- Keeps a 12 mm test finger off a battery's live bars, shunt and contactor (57.6 V). It stays on while cables are bolted and control fuses changed.
- Datum: face of the upright steel tray; x from the cabinet's middle, y from the module's underside, z forward.
- Bars 30 x 5 mm, up to y = 151, their faces at z = 55, bolt heads to 70. Contactor 64 mm across at (30, 86).
- M10 terminals at y = 136. A 25 x 6 mm braid reaches x = -145 from the left. Lugs 28 mm wide reach x = -85, -30 and 90 from above; the first two, for the inverter, may follow later.
- Fuse caps, 13 mm across, at x = 8, 30, 52, y = 142, to z = 79. Their touch-safe holders sit in an insulating panel, 64 x 42 mm, its face at z = 62.
- Control wires enter from above at x = 55.
- M4 threads in the tray: (-182, 70), (129, 70), (-159, 182), (11, 182). The last two also hold the sheet cover of the board above, whose brim lies on the guard's ears at z = 2.5, from y = 176 up.
- Room: y = 190, z = 85; above y = 89, x = -182 to 126. Beyond these two stand the insulating boxes of the battery's terminals; the braid comes out of the left one.
- 0 to 40 °C; 10,000 a year.

One moulded box covers the whole group. PA6-GF30 V0 insulates and is flame-retardant. The box is 295 x 125 mm and 76.5 mm deep, with 2.5 mm walls and 1 degree of draft. Its front clears the bolt heads by 4 mm inside and leaves 8.5 mm outside for covers and screw heads.

Cables must be bolted with the guard on, so three terminals lie in wells 30 mm wide, open to front and top. Their 1.8 mm walls reach to 1.5 mm from the bars, so a finger in one well cannot get sideways to the rest where a bar lies behind it. But the bars end at y = 151, and from there to the upper wall an empty well without a floor would be open to the rear, 30 x 20 mm: a 12 mm finger, or a dropped nut, would get behind and to the next bar, 25 mm away. So each well has a floor there, 2 mm thick, at z = 51 to 53, with the side walls drawn down to it. It starts less than 2 mm above the bars' ends and runs to the upper wall. Threaded inserts beside each well take a cover. Webs 1.2 mm thick, thinning to 0.8 mm at the front, close the tops of the inverter cables' two wells until the installer breaks them out.

Three 17 mm holes let the fuse caps stand out, with 2 mm round each. With a cap out, the holder and its panel, 12 mm behind the front, keep a finger from the bars.

Notches for braid and control wires open to the rear, and the wells to the front, so the mould needs no slides. The braid's notch, 35 x 63 mm, would let a finger in by itself; the terminal's box beside it leaves a gap of 8 to 10 mm, too narrow for one. Where the braid comes out, the box's side is open too, and its cover leaves 11.6 mm, which play in the screw holes can open past 12. There the braid itself stops a finger, with less than 6 mm free beside it and in front of it in the notch. Four ears have 5 mm holes for M4 screws, to take up scatter.

CAD program (CadQuery, mm):

```python
"""Bar guard. Insulating box over bars, shunt and contactor.

It stays on: P-, P+ and B+ each lie in a walled well under a cover of their own, and the caps of the control fuses stand out through its front.

The solid lies as in the brief, with z = 0 on the tray's face. Among the constants, TERMINAL_Z and GUARD_Z are heights, the brief's y;
TRAY_Y, BAR_Y and LUG_Y are depths from the cabinet's middle, negative to the front."""

import math
import cadquery as cq

SILL_H = 21
PORT_Z = (85.5, 144.5)
RIB_T = 1.8
TALL_POST_H = 50
TERMINAL_Z = SILL_H + sum(PORT_Z) / 2
SHROUD_R = 5
WAY_W = 30
WAY_UNDER = 2
EAR_W = 14
EAR_T = 2.5
INSERT_D = 5
INSERT_HOLE_L = 8
BOSS_D = 9
BOSS_L = 10
SHIELD_INSET = 2.5
TRAY_Y = -201
BAR_T = 5
BAR_Y = TRAY_Y - TALL_POST_H
LUG_Y = BAR_Y - BAR_T  # the plane of the bars' faces
SHUNT_PITCH = 60
B_MINUS_X, P_PLUS_X, B_PLUS_X = -145, -30, 90
P_MINUS_X = B_MINUS_X + SHUNT_PITCH
CONTACTOR_X = (P_PLUS_X + B_PLUS_X) / 2
BMS_TERMINALS = (B_MINUS_X, P_MINUS_X, P_PLUS_X, B_PLUS_X)
BRAID_W, BRAID_T = 25, 6  # the minus link
GUARD_X, GUARD_Z, GUARD_FRONT, GUARD_WALL, KNOCK_OUT = (-174, 121), (50, 175), 76.5, 2.5, 1.2
WELLS = BMS_TERMINALS[1:]
WELL_FOOT = TALL_POST_H + BAR_T + 1.5
WELL_FLOOR_Y, WELL_BACK = 152.5, TALL_POST_H + 1  # above the bars' ends, at 151, the wells have floors; the depth of their rear
WELL_SCREW = (20.5, 12)
GATE_X, GATE_W = 55, 12  # where the control harness enters the guard
BMS_AT = (-74, 232)
HOOD_FLOOR = -42
HOOD_SCREWS = [(x, HOOD_FLOOR - 8) for x in (-85, 85)]
GUARD_SCREWS = [(GUARD_X[0] - 8, 70), (GUARD_X[1] + 8, 70)]  # its upper ears lie under the board cover's screws
PANEL_AT = (CONTACTOR_X, 142)
HOLDER_PITCH = 22
HOLDER_WAY = 17
CONTROL_FUSES = [(PANEL_AT[0] + k * HOLDER_PITCH, PANEL_AT[1]) for k in (-1, 0, 1)]
LOOSE = {4: 5, 5: 6}  # screw holes that take up the scatter of bends and mouldings
DRAFT = 1
SHUT_OFF = 3
ROOT_R = 0.6


def patch(u0, u1, v0, v1):
    """A rectangle between its edges."""
    return cq.Workplane("XY", origin=((u0 + u1) / 2, (v0 + v1) / 2, 0)).rect(abs(u1 - u0), abs(v1 - v0))


def about(centre, points):
    return [(centre[0] + x, centre[1] + y) for x, y in points]


def tub(xs, ys, rim, front, inset=0):
    """A drafted box from its rim to its front, or, with a wall's inset, the room in it."""
    outline = (
        cq.Sketch()
        .rect(xs[1] - xs[0] - 2 * inset, ys[1] - ys[0] - 2 * inset)
        .vertices()
        .fillet(SHROUD_R - inset)
    )
    return (
        cq.Workplane("XY", origin=(sum(xs) / 2, sum(ys) / 2, rim))
        .placeSketch(outline)
        .extrude(front - inset - rim, taper=DRAFT)
        .faces(">Z")
        .edges()
        .fillet(2 * ROOT_R if inset else SHIELD_INSET)
    )


def pegs(points, d, length, taper):
    """Round pegs from the guard's front inward, narrowing on their way."""
    tip = d / 2 - length * math.tan(math.radians(taper))
    cones = [
        cq.Solid.makeCone(d / 2, tip, length, cq.Vector(x, y, GUARD_FRONT), cq.Vector(0, 0, -1))
        for x, y in points
    ]
    return cq.Workplane(obj=cq.Compound.makeCompound(cones))


def insert_holes(points, front):
    return cq.Workplane("XY", origin=(0, 0, front - INSERT_HOLE_L)).pushPoints(points).circle(INSERT_D / 2).extrude(INSERT_HOLE_L)


def guard_room():
    """What is hollowed out from behind: the inside, and the notches for the minus link and the control harness."""
    link = BRAID_W / 2 + 5
    link_notch = patch(GUARD_X[0] - EAR_W, B_MINUS_X, TERMINAL_Z - link, TERMINAL_Z + link).extrude(
        TRAY_Y - LUG_Y + BRAID_T + WAY_UNDER, taper=SHUT_OFF
    )
    gate = patch(GATE_X - GATE_W / 2, GATE_X + GATE_W / 2, TERMINAL_Z, GUARD_Z[1] + EAR_W).extrude(GATE_W, taper=SHUT_OFF)
    return tub(GUARD_X, GUARD_Z, 0, GUARD_FRONT, GUARD_WALL).union(link_notch).union(gate)


def wells(z, width, height):
    """Drafted slots round P-, P+ and B+, wider to the front, each open upward for its cable."""
    reach = GUARD_Z[1] - TERMINAL_Z
    spread = 2 * height * math.tan(math.radians(DRAFT))
    well = (
        cq.Workplane("XY", origin=(0, (TERMINAL_Z + GUARD_Z[1]) / 2, z))
        .slot2D(reach + width, width, 90)
        .workplane(offset=height)
        .slot2D(reach + width + spread, width + spread, 90)
        .loft(ruled=True)
        .val()
    )
    return cq.Workplane(obj=cq.Compound.makeCompound([well.translate(cq.Vector(x, 0, 0)) for x in WELLS]))


def well_screws(x):
    return [(x + s * WELL_SCREW[0], TERMINAL_Z + WELL_SCREW[1]) for s in (-1, 1)]


def guard_ways():
    """What is opened from the front: the wells, the ways to the control fuses, and the inserts' holes."""
    floor = TRAY_Y - LUG_Y - WAY_UNDER
    # webs close the ways of P- and P+ until the installer breaks them out
    webs = (
        cq.Workplane("XY", origin=(0, 0, floor))
        .pushPoints([(x, GUARD_Z[1] - GUARD_WALL) for x in (P_MINUS_X, P_PLUS_X)])
        .rect(WAY_W + 2 * RIB_T, KNOCK_OUT)
        .extrude(GUARD_FRONT - floor, taper=DRAFT / 2)
    )
    return (
        wells(floor, WAY_W, GUARD_FRONT - floor)
        .cut(webs)
        .union(pegs(CONTROL_FUSES, HOLDER_WAY, GUARD_WALL, SHUT_OFF))
        .union(insert_holes([screw for x in WELLS for screw in well_screws(x)], GUARD_FRONT))
    )


def at_ear_root(edge):
    """The straight edges where the ears' tops meet the walls."""
    return edge.geomType() == "LINE" and abs(edge.Center().z - EAR_T) < 0.1 and abs(edge.Length() - EAR_W) < 0.1


def at_collar_root(edge):
    """The edges where the collars meet the inside of the front and of the upper wall."""
    c = edge.Center()
    off = min(abs(c.x - x) for x in WELLS)
    on_front = (
        abs(c.z - (GUARD_FRONT - GUARD_WALL)) < 0.01
        and off < WELL_SCREW[0] + BOSS_D / 2
        and TERMINAL_Z - WAY_W < c.y < GUARD_Z[1] - 6
    )
    on_wall = (
        c.z > WELL_BACK - 0.1
        and off < WAY_W / 2 + RIB_T + 1
        and GUARD_Z[1] - 2 * GUARD_WALL < c.y < GUARD_Z[1] - GUARD_WALL
    )
    return on_front or on_wall


outside, upper_ears = tub(GUARD_X, GUARD_Z, 0, GUARD_FRONT), about(BMS_AT, HOOD_SCREWS)
# the collars end in front of the bars; only above these do they reach further back, to close the wells with floors
bar_room = patch(*GUARD_X, GUARD_Z[0], WELL_FLOOR_Y + WELL_FOOT * math.tan(math.radians(SHUT_OFF))).extrude(
    WELL_FOOT, taper=SHUT_OFF
)
collars = (
    wells(WELL_BACK, WAY_W + 2 * RIB_T, GUARD_FRONT - WELL_BACK - 1)
    .cut(bar_room)
    .union(pegs([screw for x in WELLS for screw in well_screws(x)], BOSS_D, BOSS_L, DRAFT))
    .intersect(tub(GUARD_X, GUARD_Z, 0, GUARD_FRONT, GUARD_WALL / 2))
)

side_ears = (
    cq.Workplane("XY")
    .pushPoints([(side, y) for side, (x, y) in zip(GUARD_X, GUARD_SCREWS)])
    .slot2D(2 * abs(GUARD_SCREWS[0][0] - GUARD_X[0]) + EAR_W, EAR_W)
    .extrude(EAR_T)
)
top_ears = (
    cq.Workplane("XY")
    .pushPoints([(x, GUARD_Z[1]) for x, y in upper_ears])
    .slot2D(2 * (upper_ears[0][1] - GUARD_Z[1]) + EAR_W, EAR_W, 90)
    .extrude(EAR_T)
)
ear_holes = cq.Workplane("XY").pushPoints(GUARD_SCREWS + upper_ears).circle(LOOSE[4] / 2).extrude(EAR_T)

guard = outside.union(side_ears).union(top_ears)
guard = guard.edges().filter(at_ear_root).fillet(ROOT_R)
guard = guard.cut(ear_holes).cut(guard_room()).union(collars)
guard = guard.edges().filter(at_collar_root).fillet(ROOT_R)
guard = guard.cut(guard_ways())

result = guard
```
